Two driven wheels move a 175 g toy robot over paper maps and bare floors, and each needs a tread that grips. The plastic rim is 25.6 mm in diameter and 4.4 mm wide, with a bead round its middle, 1.4 mm wide and 0.7 mm high. The finished wheel should measure about 30 mm and turn inside a housing of 15.8 mm radius, through a floor slot 5.7 mm wide. Each wheel normally carries about 0.75 N, but 100 N when a child leans on the robot. It must climb a 1.5 mm paper fold without slipping and must not creep round the rim. 120,000 a year are fitted by hand.

To climb a 1.5 mm fold, a wheel of 15 mm radius meets the edge at about 26 degrees, so it needs a friction of tan 26° = 0.49. Silicone should give that on clean paper and floors; dusty ones are to be tested.

The tyre is compression moulded as a closed ring, and is soft enough to strip off the bead of the mould's core. Its bore is 25.0 mm, so it stretches by 2.5 % on the rim and holds without glue. A groove in the middle of the bore takes the rim's bead and stops it from working off sideways. About 1.6 mm of rubber remains over the groove.

It is moulded at 30 mm and grows to about 30.5 mm when stretched, which leaves some 0.5 mm to the housing. It is 4.4 mm wide, as the rim is, and passes the floor slot freely. Both edges are rounded by 1 mm.

CAD program (OpenSCAD, mm):

```openscad
// Tyre.

$fn = 192;

WHEEL_D = 30;
TYRE_W = 4.4;
RIM_D = 25.6;
BEAD = [1.4, 0.7];
TYRE_STRETCH = 0.025;

eps = 0.01;

module tyre_profile() {
    bore_r = RIM_D / 2 / (1 + TYRE_STRETCH);
    difference() {
        offset(r = 1) offset(delta = -1)
            square([WHEEL_D, TYRE_W], center = true);
        translate([-WHEEL_D / 2 - eps, -TYRE_W / 2 - eps])
            square([WHEEL_D / 2 + eps + bore_r, TYRE_W + 2 * eps]);
        translate([0, -BEAD[0] / 2])
            square([RIM_D / 2 + BEAD[1] - 0.1, BEAD[0]]);
    }
}

// It is drawn as moulded; stretched on the rim, its tread grows by 0.25 all round
rotate_extrude() tyre_profile();
```
